The first axis of a robot arm is hollow. A motor beside it drives this gear, which turns the hollow input sleeve of the reducer below.

Heights are from the sleeve's end face, upward.

- Sleeve: 122 mm outside, 62 mm bore, six M5 threads on a 108 mm circle.
- Motor pinion: 27 teeth, module 2, spur; axis 120 mm from the gear's; teeth from −0.5 to 23.5 mm.
- A ball bearing of 80 × 100 × 10 mm, clearance C3, seated from 32 to 42 mm, steadies the gear's upper end.
- A fixed cable tube of 60 mm passes through the middle.
- The housing is bored to 196 mm, up to a height of 26 mm; above that it is as cast, 190 mm across, with its roof at 30 mm.
- Torque is 65 N m at peak, speed about 970 rpm, reversing constantly.
- Runs in grease, sealed.
- 100 needed a year.

Centre distance and pinion fix the teeth: 2 × 120 / 2 − 27 = 93. The tips then measure 190 mm and clear the housing by 3 mm all round.

Gear and journal are one piece, so the bearing runs true to the teeth. A recess of 122 mm, 3 mm deep, centres the gear on the sleeve, and six M5 screws drive it. Above the 25 mm wide toothed rim, a neck of 86 mm gives the bearing its shoulder, and the journal is ground to 80.03 mm for a tight fit. The bore of 62 mm leaves 1 mm round the cable tube.

The load is light: 65 / 0.093 = 700 N on about 22 mm of shared width, or some 35 MPa by Lewis. Wear and noise at 970 rpm matter more. Hence 42CrMo4, turned, hobbed and induction hardened, with the seats ground last. The teeth are thinned by 0.08 mm for play.

CAD program (build123d, mm):

```python
"""Centre gear. z = 0 is its lower face, 3 below the sleeve's end face; SLEEVE_TOP, J1_WHEEL_Z and J1_BEARING_Z are heights above the arm's foot."""

import math
from build123d import *

Z = Vector(0, 0, 1)
CUT = Mode.SUBTRACT
CLEAR = {3: 3.4, 4: 4.5, 5: 5.5, 6: 6.6, 8: 9, 10: 11, 12: 13.5, 16: 17.5}  # ISO 273, medium
LEAD_IN = 0.5


def around(count, circle, plane=Plane.XY, start=0):
    """Places on a bolt circle."""
    return [Location(plane) * Rot(0, 0, start + 360 * k / count) * Pos(circle / 2, 0) for k in range(count)]


def drilled(places, d, depth):
    with Locations(*places):
        Cylinder(d / 2, depth, align=(Align.CENTER, Align.CENTER, Align.MAX), mode=CUT)


def outline(*corners):
    """A sketch through corners (x, y), or (x, y, radius) where they are rounded."""
    twice_area = sum(a[0] * b[1] - a[1] * b[0] for a, b in zip(corners, corners[1:] + corners[:1]))
    with BuildSketch(mode=Mode.PRIVATE) as sketch:
        Polygon(*[c[:2] for c in (corners if twice_area > 0 else corners[::-1])], align=None)
        for x, y, *radius in corners:
            if radius:
                fillet(sketch.vertices().sort_by_distance((x, y, 0))[0], radius[0])
    return sketch.sketch


def contour(outside, inside=((0, 0),), edge=LEAD_IN):
    """The half section (radius, z) of a turned piece, with lead-ins on its edges.
    outside: (diameter, up to z) from z = 0; inside: the same for the bore, whose last step runs to the end. A press seat ends in a taper."""
    length = outside[-1][1]
    steps = lambda pairs: [(d / 2, z) for (d, top), (below, low) in zip(pairs, [(-1, 0), *pairs]) for z in (low + 2 * (abs(d - below) < 0.2), top)]
    sharp = [Vector(p) for p in steps(outside) + steps([*inside[:-1], (inside[-1][0], length)])[::-1]]
    points = []
    for before, corner, after in zip(sharp[-1:] + sharp, sharp, sharp[1:] + sharp[:1]):
        if corner.X > 0 and (corner - before).normalized().cross((after - corner).normalized()).Z > 0.9:
            points += [corner + (other - corner).normalized() * edge for other in (before, after)]
        else:
            points.append(corner)
    return [(round(p.X, 3), round(p.Y, 3)) for p in points]


def turned(points, plane=Plane.XY, mode=Mode.ADD):
    """Revolves a half section about the plane's normal."""
    revolve(Plane(plane.origin, plane.x_dir, -plane.y_dir) * outline(*points), Axis(plane.origin, plane.z_dir), mode=mode)


def polar(radius, angle):
    return radius * math.cos(math.radians(angle)), radius * math.sin(math.radians(angle))


def flank_slope(helix):
    """Of teeth with a pressure angle of 20 degrees, seen along the gear's axis."""
    return math.tan(math.radians(20)) / math.cos(math.radians(helix))


def pitch_radius(module, teeth, helix=0):
    return module * teeth / 2 / math.cos(math.radians(helix))


def involute(module, teeth, backlash, helix):
    """A gear's section with a tooth on +x; its tips stand a little proud of the blank."""
    pitch = pitch_radius(module, teeth, helix)
    base, tip, root = pitch / math.hypot(1, flank_slope(helix)), pitch + 1.1 * module, pitch - 1.25 * module
    roll = lambda r: math.degrees(math.tan(math.acos(min(base / r, 1))) - math.acos(min(base / r, 1)))
    half = lambda r: 90 / teeth - math.degrees(backlash / 2 / pitch) + roll(pitch) - roll(r)
    low, edges = max(base, root), []
    for k in range(teeth):
        mid = 360 * k / teeth
        for side in (-1, 1):
            edges.append(Edge.make_three_point_arc(*[polar(r, mid + side * half(r)) for r in (low, (low + tip) / 2, tip)]))
            if low > root:
                edges.append(Edge.make_line(polar(root, mid + side * half(low)), polar(low, mid + side * half(low))))
        edges.append(Edge.make_line(polar(tip, mid - half(tip)), polar(tip, mid + half(tip))))
        edges.append(Edge.make_line(polar(root, mid + half(low)), polar(root, mid + 360 / teeth - half(low))))
    return Face(Wire(edges))


def cut_teeth(module, teeth, backlash, z0, z1, helix=0):
    """Straight, or right-handed."""
    pitch = pitch_radius(module, teeth, helix)
    gaps = Pos(0, 0, z0) * Face(Wire.make_circle(pitch + 2 * module), [involute(module, teeth, backlash, helix).outer_wire()])
    if helix:
        add(Solid.extrude_linear_with_rotation(gaps, (0, 0, z0), Z * (z1 - z0), math.degrees((z1 - z0) * math.tan(math.radians(helix)) / pitch)), mode=CUT)
    else:
        extrude(gaps, z1 - z0, dir=Z, mode=CUT)


J1_MODULE = 2
J1_WHEEL = 93
SLEEVE_D, SLEEVE_TOP, SLEEVE_BORE, SLEEVE_CIRCLE = 122, 158, 62, 108
J1_WHEEL_Z, J1_WHEEL_W = SLEEVE_TOP - 3, 25
J1_BEARING = (80, 100, 10)
J1_BEARING_Z = 190
J1_WHEEL_SCREWS = around(6, SLEEVE_CIRCLE, Plane.XY.offset(J1_WHEEL_W))
J1_BACKLASH, J1_WHEEL_SEAT = 0.08, J1_BEARING_Z - J1_WHEEL_Z
J1_JOURNAL = J1_BEARING[0] + 0.03  # m6
J1_WHEEL_BLANK = contour([(J1_MODULE * (J1_WHEEL + 2), J1_WHEEL_W), (J1_BEARING[0] + 6, J1_WHEEL_SEAT), (J1_JOURNAL, J1_WHEEL_SEAT + J1_BEARING[2])], [(SLEEVE_D, 3), (SLEEVE_BORE, 0)])

with BuildPart() as wheel:
    turned(J1_WHEEL_BLANK)
    cut_teeth(J1_MODULE, J1_WHEEL, J1_BACKLASH, 0, J1_WHEEL_W)
    drilled(J1_WHEEL_SCREWS, CLEAR[5], J1_WHEEL_W)

result = wheel.part
```
